A robot arm bolts to this rotating flange, which is also the inner race of the reducer's output bearing. Measured from the arm's face: the arm uses eight M5 screws on a 27 mm circle, a 38 mm pilot and a 14 mm recess, 5 mm deep. The fixed housing around the flange begins at 0.5 mm. A rubber lip runs on the 38 mm diameter at 3.8 mm. Thirty-two crossed rollers, 4 mm thick and 3.9 mm long, run at 9.5 mm on a 42.5 mm circle, inside an outer race with a 43.3 mm bore. At 12 mm sits the 24.4 mm hub of a thin flexing cup, held by eight M3 screws on a 19 mm circle, 5.9 mm deep, and four 2.5 mm dowels on a 16 mm circle, 3.7 mm deep. A centring boss presses into a 10 mm bore there. The cup's diaphragm passes at 14.1 mm. Loads are 55 Nm of torque, 64 Nm of tilt and 640 N from the side. We make 3,000 a year.

Race, seal land and bolting face are one piece of 100Cr6, so no joint adds runout between bearing and arm. It is turned, drilled and tapped soft. Track and seal land are induction hardened, then ground with the pilot, bores and faces.

Only 0.5 mm of the pilot stands outside the housing, and its chamfer takes 0.3 mm of that. The 0.2 mm left is too short to centre the arm, so the arm must centre in the 14 mm recess, which has 3.7 mm of ground bore. Any rim on the arm that reaches over the pilot must stay under 0.5 mm deep, or it strikes the housing.

The track is a 90° vee centred at 9.5 mm, with a relief at its apex. The land beside it is 41.7 mm across, which passes through the outer race.

The two screw patterns overlap in depth, so I turn them half a pitch apart: each M5 hole lies midway between two M3 holes, with 2.0 mm of steel between the threads. The dowels line up with M5 holes but sit further in. The M5 threads are 8 mm deep, and 2.4 mm remains between them and the track's relief.

The cup's seat is sunk 1.2 mm below the top face and is 25.4 mm wide, 0.5 mm clear all round the hub. The top face ends at 13.2 mm, 0.9 mm short of the diaphragm.

The model, in build123d:

```python
"""Output flange."""

from math import radians, sqrt, tan
from build123d import *

EDGE = 0.3  # chamfer on rims, pilots and seats
BREAK = 0.15  # chamfer on thin rings and hole mouths
UNDERCUT = 0.3  # grinding relief at shoulders and at the floors of bores
DRILL_POINT = 140
ROLLER_CIRCLE = 42.5
ROLLER_D = 4
TRACK_AT = 9.5  # from the output face
TRACK_DEPTH = ROLLER_D / sqrt(2)  # roller centre to the apex of a 90 degree track, with no clearance
TRACK_GAP = 0.4  # roller circle to each ring's land
RELIEF_W, RELIEF_PAST = 1, 0.2  # grinding relief and grease channel at the apex
INNER_LAND_D = ROLLER_CIRCLE - 2 * TRACK_GAP
LAND_W = 7.4
OUTPUT_H = TRACK_AT + LAND_W / 2
OUTPUT_PILOT_D = 38
RECESS_D, RECESS_H = 14, 5
OUTPUT_CIRCLE, OUTPUT_HOLES, OUTPUT_THREAD = 27, 8, 5
OUTPUT_TAP_H, OUTPUT_DRILL_H = 8, 10
CUP_SEAT_D, CUP_AT = 25.4, 12  # the seat is sunk, which leaves room for a longer cup
CUP_SEAT_H = OUTPUT_H - CUP_AT
REAM_STOCK = 0.1
CUP_SCREW_CIRCLE = 19
CUP_SCREWS = 8
CUP_SCREW_D = 3
CUP_TAP_H, CUP_DRILL_H = 6.7, 8
BETWEEN_SCREWS = 180 / CUP_SCREWS
DOWEL_CIRCLE = 16
DOWELS = 4
DOWEL_D = 2.5
DOWEL_REAM_H, DOWEL_DRILL_H = 3.7, 4.4
BOSS_SEAT_D = 10
PITCH = {2: 0.4, 3: 0.5, 5: 0.8}  # ISO 261 coarse threads


def point_height(d):
    """The height of a drill's point."""
    return d / 2 / tan(radians(DRILL_POINT / 2))


def half_section(*corners):
    """A sketch to revolve, from (radius, z) corners."""
    with BuildSketch(Plane.XZ, mode=Mode.PRIVATE) as section:
        with BuildLine():
            Polyline(*corners, close=True)
        make_face()
    return section.sketch


def track(z, side, stock=0):
    """(radius, z) corners of a roller track, rising: side is 1 for the outer and -1 for the inner one."""
    depth = TRACK_DEPTH - stock * sqrt(2)
    half = [(TRACK_GAP, depth - TRACK_GAP), (depth - RELIEF_W / 2, RELIEF_W / 2), (TRACK_DEPTH + RELIEF_PAST, RELIEF_W / 2)]
    lower = [(ROLLER_CIRCLE / 2 + side * out, z - up) for out, up in half]
    return lower + [(r, 2 * z - low) for r, low in reversed(lower)]


def blind_hole(d, depth, drill_d, drill_depth):
    """The room of a tapped or reamed hole under z = 0: chamfer, finished length, drilled length and point."""
    with BuildPart(mode=Mode.PRIVATE) as hole:
        revolve(half_section((0, 0), (d / 2 + BREAK, 0), (d / 2, -BREAK), (d / 2, -depth), (drill_d / 2, -depth),
                             (drill_d / 2, -drill_depth), (0, -drill_depth - point_height(drill_d))), Axis.Z)
    return hole.part


def grinding_relief(d, z, width=RELIEF_W):
    """The section of the grinding relief where a ground diameter meets a shoulder, with its middle at z."""
    with BuildSketch(Plane.XZ, mode=Mode.PRIVATE) as relief:
        with Locations((d / 2, z)):
            Rectangle(2 * UNDERCUT, width)
    return relief.sketch


land_z = TRACK_AT - LAND_W / 2
pilot_r, land_r = OUTPUT_PILOT_D / 2, INNER_LAND_D / 2
load_hole = blind_hole(OUTPUT_THREAD, OUTPUT_TAP_H, OUTPUT_THREAD - PITCH[OUTPUT_THREAD], OUTPUT_DRILL_H)
screw_hole = blind_hole(CUP_SCREW_D, CUP_TAP_H, CUP_SCREW_D - PITCH[CUP_SCREW_D], CUP_DRILL_H)
dowel_hole = blind_hole(DOWEL_D, DOWEL_REAM_H, DOWEL_D - REAM_STOCK, DOWEL_DRILL_H)
with BuildPart() as flange:
    # pilot and seal land, inner track, sunk seat for the cup
    revolve(half_section((0, 0), (pilot_r - EDGE, 0), (pilot_r, EDGE), (pilot_r, land_z - RELIEF_W),
                         (pilot_r - UNDERCUT, land_z - RELIEF_W), (pilot_r - UNDERCUT, land_z), (land_r, land_z),
                         *track(TRACK_AT, -1), (land_r, OUTPUT_H), (CUP_SEAT_D / 2 + CUP_SEAT_H, OUTPUT_H),
                         (CUP_SEAT_D / 2, CUP_AT), (0, CUP_AT)), Axis.Z)
    # centring recess, and the seat of the centre boss
    revolve(half_section((0, 0), (RECESS_D / 2 + EDGE, 0), (RECESS_D / 2, EDGE), (RECESS_D / 2, RECESS_H),
                         (BOSS_SEAT_D / 2, RECESS_H), (BOSS_SEAT_D / 2, CUP_AT - EDGE),
                         (BOSS_SEAT_D / 2 + EDGE, CUP_AT), (0, CUP_AT)), Axis.Z, mode=Mode.SUBTRACT)
    revolve(grinding_relief(RECESS_D, RECESS_H - RELIEF_W / 2), Axis.Z, mode=Mode.SUBTRACT)
    with Locations(Rot(180, 0, 0)):
        with PolarLocations(OUTPUT_CIRCLE / 2, OUTPUT_HOLES, BETWEEN_SCREWS):
            add(load_hole, mode=Mode.SUBTRACT)
    with Locations((0, 0, CUP_AT)):
        with PolarLocations(CUP_SCREW_CIRCLE / 2, CUP_SCREWS):
            add(screw_hole, mode=Mode.SUBTRACT)
        with PolarLocations(DOWEL_CIRCLE / 2, DOWELS, BETWEEN_SCREWS):
            add(dowel_hole, mode=Mode.SUBTRACT)

result = flange.part
```
